A compressor unit stands on a cart's shelf, and this is its underside. Datum: the shelf's surface under the unit's middle, x to the right, y to the rear.

- A flat steel chassis lies on it, underside at z 23.2. Four 10 mm spacers hang from the chassis at (±168, ±62) and reach into the shelf.
- The cover, 472 x 198 mm at its foot with bowed sides, starts at z 25. M4 screws from below hold it at (±211, −10) and (±211, 18). The joint should not show.
- Under the chassis stand M4 nuts at (−42, ±42) and (−152, ±42), M4 screw heads at (±185, −42) and (±185, 74), and M3 screw heads at x 14.5 and 129.5, y −54.5 and 10.5.
- The compressor, at (−97, 0), needs air from below. For this the chassis has 24 holes of 8 mm, centred under it: six along x and four along y, 14 mm apart. The tray's must line up with them.
- Flame-retardant. The spacers carry the unit's 9 kg.
- Footprint within 520 x 240 mm. Yearly need: 60.

Air has to get under the unit, so the tray needs feet, and at 60 a year a vacuum-formed ABS V0 sheet gives floor, feet and rim at once. The wall is 3.2 mm.

Two crossed channels, 20 mm high, leave a foot at each corner. The floor between them lies at z 20, so its upper face meets the chassis at 23.2. Below the compressor 24 holes of 8 mm open into the channels, about 1200 mm² in all.

The walls lean out by 19°, which frees them from the tool. The rim rises to z 38 and laps about 13 mm up outside the cover's foot, hiding the joint, though it can catch water that runs down the cover. Spacers pass through 10.5 mm holes in the feet. Holes of 13 and 9 mm clear the nuts and screw heads over the floor, and the others hang in the hollow feet, so the chassis lies flat.

CAD program (FreeCAD, mm):

```python
"""Unit tray."""

import math

import FreeCAD as App
import Part
from FreeCAD import Vector


def grid(us, vs):
    return [(u, v) for v in vs for u in us]


def both(size, middle=0):
    return middle - size, middle + size


def row(pitch, count, middle=0):
    return [middle + pitch * (k - (count - 1) / 2) for k in range(count)]


def mirrored(half):
    """A whole outline from its right half, which runs from the bottom to the top."""
    return [*half, *[(-u, *rest) for u, *rest in reversed(half) if u]]


CLEAR = {3: 3.4, 4: 4.5, 5: 5.5, 6: 6.6, 8: 9}  # clearance holes, ISO 273 medium
FOOT_H, FOOT_TAPER, FOOT_GAP, UNIT_TRAY_WALL, UNIT_SEAM, UNIT_LIP = 20, 8, (152, 42), 3.2, 38, 5
UNIT_REAR = 97
UNIT_CORNER = 26
UNIT_TRAY_PLAN = (257, 206, 107)
UNIT_CHEEK = 86  # the front corners lie this far ahead of the middle
COVER_SCREWS, UNIT_FEET = grid(both(211), (-10, 18)), grid(both(168), both(62))
FOOT_PILOT = 10.5
COMPRESSOR_AT = (-97, 0)
COMPRESSOR_FEET = grid(both(55), both(42))
BUFFERS = [(COMPRESSOR_AT[0] + x, COMPRESSOR_AT[1] + y) for x, y in COMPRESSOR_FEET]
SUPPLY_AT = (72, -22)
SUPPLY_HOLES = grid(both(57.5), both(32.5))
SUPPLY_SCREWS = [(SUPPLY_AT[0] + x, SUPPLY_AT[1] + y) for x, y in SUPPLY_HOLES]
UNIT_VENTS = grid(row(14, 6, COMPRESSOR_AT[0]), row(14, 4))
UNIT_TRAY_HOLES = [(COVER_SCREWS, CLEAR[4]), ([s for s in BUFFERS if abs(s[0]) < 130], 13), (SUPPLY_SCREWS, 9), (UNIT_VENTS, 8)]


def shifted(corners, by):
    """Corners (u, v) or (u, v, radius), moved to the left of their run; the arcs keep their centres."""
    points, out = [Vector(c[0], c[1], 0) for c in corners], []
    for k, here in enumerate(points):
        come = (here - points[k - 1]).normalize()
        go = (points[(k + 1) % len(points)] - here).normalize()
        spot = here + Vector(0, 0, by).cross(come + go) * (1 / (1 + come.dot(go)))
        radius = corners[k][2] - by * math.copysign(1, come.cross(go).z) if corners[k][2:] and corners[k][2] else 0
        out.append((spot.x, spot.y, max(radius, 0)))
    return out


def outline(corners, inset=0):
    """A wire through corners (u, v) or (u, v, radius) that run counter-clockwise, drawn in by inset."""
    corners = shifted(corners, inset)
    points, arcs = [Vector(u, v, 0) for u, v, _ in corners], []
    for k, here in enumerate(points):
        back = (points[k - 1] - here).normalize()
        on = (points[(k + 1) % len(points)] - here).normalize()
        radius = corners[k][2]
        half = math.acos(max(-1, back.dot(on))) / 2
        reach = radius / math.tan(half)
        middle = here + (back + on).normalize() * (radius * (1 / math.sin(half) - 1)) if radius else None
        arcs.append((here + back * reach, middle, here + on * reach))
    edges = []
    for (start, middle, end), following in zip(arcs, arcs[1:] + arcs[:1]):
        if middle is not None:
            edges.append(Part.Arc(start, middle, end).toShape())
        if (following[0] - end).Length > 1e-6:
            edges.append(Part.LineSegment(end, following[0]).toShape())
    return Part.Wire(edges)


def holes(solid, spots, z, diameter, depth):
    """Cuts round holes that start at height z and run up."""
    return solid.cut([Part.makeCylinder(diameter / 2, depth, Vector(x, y, z)) for x, y in spots])


def is_sharp(solid, edge):
    middle = edge.valueAt((edge.FirstParameter + edge.LastParameter) / 2)
    faces = [face for face in solid.Faces if any(edge.isSame(e) for e in face.Edges)]
    first, second = [face.normalAt(*face.Surface.parameter(middle)) for face in faces]
    return first.dot(second) < 0.99


def unit_plan(flank, corner, bow, inset=0):
    """A barrel: bowed front and flanks, flat rear."""
    return outline(mirrored([(0, -bow, 1100), (corner, -UNIT_CHEEK, UNIT_CORNER), (flank, 5, 110), (corner - 6, UNIT_REAR, UNIT_CORNER)]), inset)


def unit_tray_body(inset=0):
    """The tray with its four feet as a solid; with inset, the room in it."""
    lean = (FOOT_TAPER + UNIT_LIP) / UNIT_SEAM
    plans = []
    for z in (inset, UNIT_SEAM):
        plan = unit_plan(*UNIT_TRAY_PLAN, FOOT_TAPER - lean * z + inset * math.hypot(1, lean))
        plans.append(plan.translated(Vector(0, 0, z)))
    body = Part.makeLoft(plans, True, True)
    for turn, gap in zip((0, 90), FOOT_GAP):
        profile = Part.Face(outline(mirrored([(gap + 6, -10), (gap - 12, FOOT_H, 6)]), -inset))
        channel = profile.translated(Vector(0, 0, -300)).extrude(Vector(0, 0, 600))
        channel.rotate(Vector(0, 0, 0), Vector(1, 0, 0), 90)
        channel.rotate(Vector(0, 0, 0), Vector(0, 0, 1), turn)
        body = body.cut(channel).removeSplitter()
    # every sharp edge below the rim
    edges = [e for e in body.Edges if e.BoundBox.ZMin < UNIT_SEAM - 1 and is_sharp(body, e)]
    return body.makeFillet(UNIT_TRAY_WALL + 1 - inset, edges)


tray = unit_tray_body().cut(unit_tray_body(UNIT_TRAY_WALL))
tray = holes(tray, UNIT_FEET, 0, FOOT_PILOT, UNIT_TRAY_WALL)
for spots, d in UNIT_TRAY_HOLES:
    tray = holes(tray, spots, FOOT_H, d, UNIT_TRAY_WALL)

result = tray.removeSplitter()
Part.show(result)
```
